This deck carries the power electronics inside a vehicle's hull tube of 188 mm bore. Its upper face lies 45 mm below the tube's axis. We make 12 a year.

It fits between two plastic rings, 190 mm apart, each with M4 screws 50 mm to either side and 15 mm above the deck.

From the deck's centre (x across, y along), M4 fixings are wanted for:
- fuse block: (±56, −60); its body, 100 by 44 mm, sits flat on the deck
- contactor: (40, −28) and (40, 22)
- main fuse: (−40, −28) and (−40, 22)
- charge module: (56, 37) and (56, 79)

A circuit board stands on M3 spacers at (±38, 34) and (±38, 82). A steel ballast rail hangs underneath on two M4 screws, at (0, ±60).

The units weigh about 0.5 kg. Once the deck is in place, nobody can reach under it with a nut. The air is dry.

No nuts can be held underneath, so the sheet itself must take the threads. At 4 mm thick it gives M4 nearly six turns and M3 eight. I use 5052-H32, laser-cut, bent at both ends and tapped. Three holes are left out of the laser cutting and drilled after bending: the two for spacers at (±38, 82) and the charge module's at (56, 79). Their edges lie about 4 and 6 mm from the start of the bend, and within two thicknesses, 8 mm, bending would pull them out of round.

The deck is 190 mm long, to fill the space between the rings, and 140 mm wide. Its lower corners then lie √(70² + 49²) = 85 mm from the axis, about 8.5 mm inside the bore.

Each end turns up into a flange 23 mm high over the full width, with a 4 mm inside radius. The flanges stiffen the deck across, and carry tapped M4 holes 50 mm to either side and 15 mm up, so the ring screws go in from outside.

The two rail screws are the exception: they pass down through plain holes into the rail. One lies under the fuse block, so both holes are countersunk, and the heads sit below the surface.

The part in CadQuery (millimetres):

```python
"""Power tray."""

import cadquery as cq

CLEAR = {3: 3.4, 4: 4.5, 5: 5.5, 6: 6.6, 8: 8.4, 16: 16.5, 24: 24.5}
SINK = {4: 9.6, 5: 11.8}
TRAY_L, TRAY_W, TRAY_T, TAB_H = 190, 140, 4, 23
TAB_X, TAB_Z = 50, 15
RAIL_SCREWS = [(0, -60), (0, 60)]
BOARD_HOLES = [(x, y) for x in (-38, 38) for y in (-24, 24)]
POWER_BOARD_AT = 58
MODULE_LUGS = [(0, -21), (0, 21)]
FUSES_AT = (0, -60)
FUSES_LUGS = [(-56, 0), (56, 0)]
CONTACTOR_AT = (40, -3)
CONTACTOR_LUGS = [(0, -25), (0, 25)]
MAIN_FUSE_AT = (-40, -3)
MAIN_FUSE_LUGS = [(0, -25), (0, 25)]
CHARGE_AT = (56, 58)


def shifted(at, holes):
    return [(at[0] + x, at[1] + y) for x, y in holes]


POWER_STANDOFFS = shifted((0, POWER_BOARD_AT), BOARD_HOLES)
POWER_SCREWS = shifted(FUSES_AT, FUSES_LUGS) + shifted(CONTACTOR_AT, CONTACTOR_LUGS) + shifted(MAIN_FUSE_AT, MAIN_FUSE_LUGS) + shifted(CHARGE_AT, MODULE_LUGS)
TAB_SCREWS = [(x, 0) for x in (-TAB_X, TAB_X)]
m3 = POWER_STANDOFFS
m4 = POWER_SCREWS

inside = (
    cq.Workplane("XY")
    .box(TRAY_W, TRAY_L - 2 * TRAY_T, 2 * TAB_H, centered=(True, True, False))
    .edges("|X and <Z")
    .fillet(TRAY_T)
)
sheet = (
    cq.Workplane("XY", origin=(0, 0, -TRAY_T))
    .box(TRAY_W, TRAY_L, TRAY_T + TAB_H, centered=(True, True, False))
    .edges("|X and <Z")
    .fillet(2 * TRAY_T)
    .cut(inside)
)

sheet = (
    sheet.copyWorkplane(cq.Workplane("XZ", origin=(0, -TRAY_L / 2, TAB_Z)))
    .pushPoints(TAB_SCREWS)
    .hole(4)
)
floor = cq.Workplane("XY")
sheet = (
    sheet.copyWorkplane(floor)
    .pushPoints(RAIL_SCREWS)
    .cskHole(CLEAR[4], SINK[4], 90, depth=TRAY_T + 1)
)
for size, holes in ((3, m3), (4, m4)):
    sheet = sheet.copyWorkplane(floor).pushPoints(holes).hole(size, TRAY_T + 1)

result = sheet
```
